Please design the fixed nut for a hand-fed machine slide. The slide's steel screw is 24 mm in diameter with a 4 mm pitch and turns in this nut; the nut stands still on the way below. Up to 1,000 N acts along the screw, by hand and slowly.

From the way's flat top, the screw's axis is 54 mm up. Two M8 threads in the way lie 28 mm to each side of the axis, on one line square to it. The slide passes over the nut with a window 94 mm wide and 93 mm long, centred across the axis, and needs at least 60 mm of travel. Oil reaches the thread only now and then. 120 a year.

The thread moves slowly with little oil, so I make the nut of phosphor bronze, which runs well on steel. The outline is the same along its whole length, so it is milled from bar and then bored and threaded.

The window is 93 mm long and 60 mm of travel is needed, which allows 33 mm; I use 30 and keep 63 mm of travel. That holds 7.5 turns of thread. With about 2 mm of flank at 22 mm mean diameter they offer some 1,000 mm², so 1,000 N presses with 1 MPa.

The foot is 74 mm wide and 16 thick, with 9 mm holes for the M8 screws. The load tips the nut with 1,000 x 54 = 54 Nm; over half the foot's length, 15 mm, each screw takes 1.8 kN. The neck is 36 mm wide, with 6 mm of bronze beside the thread. Its 3.5 mm corner radii just clear the screw heads.

The model, in CadQuery:

```python
"""Feed nut. The origin lies on the screw's axis, at one end of the nut; z runs along the screw and y points up, so the way's top is at y = -54."""

import cadquery as cq

BOTH = (-1, 1)
CLEAR = {4: 4.5, 5: 5.5, 6: 6.6, 8: 9, 10: 11, 12: 13.5, 16: 17.5}  # clearance holes for metric screws, by thread size
PAD_Z = 850
BED_T = 38
LOWER_T = 45
SWIVEL_T = 37
LOWER_Z = PAD_Z + BED_T
SWIVEL_Z = LOWER_Z + LOWER_T
UPPER_Z = SWIVEL_Z + SWIVEL_T
WAY_H = 16
FEED_Z = 1040
FEED_D = 24
NUT_X = (85, 115)

NUT_SCREWS = [(s * 28, sum(NUT_X) / 2 - NUT_X[0]) for s in BOTH]

high = FEED_Z - UPPER_Z - WAY_H
nut = (
    cq.Workplane("XY")
    .polyline([(-37, -high), (37, -high), (37, 16 - high), (18, 16 - high), (18, 20), (-18, 20), (-18, 16 - high), (-37, 16 - high)])
    .close()
    .extrude(NUT_X[1] - NUT_X[0])
    .edges("|Z")
    .fillet(3.5)
)
nut = nut.cut(cq.Workplane("XY").circle(FEED_D / 2).extrude(30))
nut = nut.cut(
    cq.Workplane("XZ", origin=(0, 16 - high, 0))
    .pushPoints(NUT_SCREWS)
    .circle(CLEAR[8] / 2)
    .extrude(16)
)

result = nut
```
